Background: a toy frog's leg is swung by a slotted lever, and this part drives the slot. Heights in millimetres from the shoulder on the motor's output shaft.

1. Shaft 2.0 across, knurled, standing 4.0 above its 2.8 shoulder. The part is pressed on from above.
2. The motor's roof lies 0.3 below the shoulder.
3. The lever pivots 11.31 from the shaft and must swing 16.4° each way. Its slot is 3.2 wide, from z 4.4 to 6.4.
4. At the ends of the swing the lever has its own stops. A hand on the leg must bring it there before the slot loads this part.
5. When the leg is closed, another arm comes within 3.1 of the shaft's axis, on the side away from the pin, z 2.0 to 4.0.
6. Load: 75 N sideways from the slot. About 400 rpm, in water; 300,000 a year.

The throw follows from the swing: 11.31 x sin 16.4° = 3.2 mm.

A pin that slides in a plastic slot under water suits acetal, moulded in one piece with the arm. The pin is 2.8 mm across. That leaves 0.4 mm in the slot, so a pushed leg finds its stop first. With 75 N at the slot's middle, 1.4 mm above the arm, the pin's root sees 75 x 1.4 / 2.16 = 49 MPa. A 2.4 mm pin would see 77 MPa, more than acetal bears. It ends at z 6.7, 0.3 past the lever.

The hub uses the shaft's full 4 mm, since the side load also tries to tip it. Its radius of 2.5 stays 0.6 clear of the other arm. The crank's arm is 2.6 mm thick and ends 0.4 below the lever. The bore is 1.98, just tight on the plain shaft, so the knurl carries the torque and the hub is strained by only 1%.

The part in CadQuery (millimetres):

```python
"""Crank. Pressed on as far as the shaft's journal."""

from math import acos, cos, radians, sin, tan
import cadquery as cq

DRAFT = 1
PRESS = 0.02  # on the plain size, 1% of strain; the knurls' crests stand 0.05 proud and carry the torque
LEAD_IN, LEAD_IN_ANGLE = 0.35, 30  # at the mouth of a bore
OUTPUT_D = 2
CRANK_R, CRANK_HUB_H, CRANK_HUB_R, CRANK_T, CRANK_END_R, CRANK_PIN_D = 3.2, 4, 2.5, 2.6, 1.8, 2.8
HUB_Z = -2.4
HUB_H = 9.9
LEVER_T = 2
LEVER_GAP = 0.4
PIN_PROUD = 0.3
PIN_LEAD = 0.3

HUB_TOP = HUB_Z + HUB_H
LEVER_Z = HUB_TOP - LEVER_T
CRANK_Z = LEVER_Z - LEVER_GAP - CRANK_HUB_H
LEAD_IN_W = LEAD_IN * tan(radians(LEAD_IN_ANGLE))


def turned(*points):
    """A profile of (radius, z) points, revolved about the z axis."""
    return cq.Workplane("XZ").polyline(points).close().revolve(360, (0, 0), (0, 1))


# The hub, narrowing by its draft toward the bottom
arm_z = CRANK_HUB_H - CRANK_T
hub = turned((0, 0), (CRANK_HUB_R - arm_z * tan(radians(DRAFT)), 0), (CRANK_HUB_R, arm_z), (0, arm_z))

# The arm, its outline drawn taut round the hub and the end
tangent = acos((CRANK_HUB_R - CRANK_END_R) / CRANK_R)
c, s = cos(tangent), sin(tangent)
arm = (
    cq.Workplane("XY", origin=(0, 0, arm_z))
    .moveTo(CRANK_HUB_R * c, CRANK_HUB_R * s)
    .threePointArc((-CRANK_HUB_R, 0), (CRANK_HUB_R * c, -CRANK_HUB_R * s))
    .lineTo(CRANK_R + CRANK_END_R * c, -CRANK_END_R * s)
    .threePointArc((CRANK_R + CRANK_END_R, 0), (CRANK_R + CRANK_END_R * c, CRANK_END_R * s))
    .close()
    .extrude(CRANK_T)
)

# The pin, with a lead-in at its tip
pin = (
    cq.Workplane("XY", origin=(CRANK_R, 0, CRANK_HUB_H))
    .circle(CRANK_PIN_D / 2)
    .extrude(HUB_TOP + PIN_PROUD - CRANK_Z - CRANK_HUB_H)
    .faces(">Z")
    .edges()
    .chamfer(PIN_LEAD)
)

# The bore, with a lead-in at its mouth
bore_r = (OUTPUT_D - PRESS) / 2
bore = turned((0, 0), (bore_r + LEAD_IN_W, 0), (bore_r, LEAD_IN), (bore_r, CRANK_HUB_H), (0, CRANK_HUB_H))

result = hub.union(arm).union(pin).cut(bore)
```
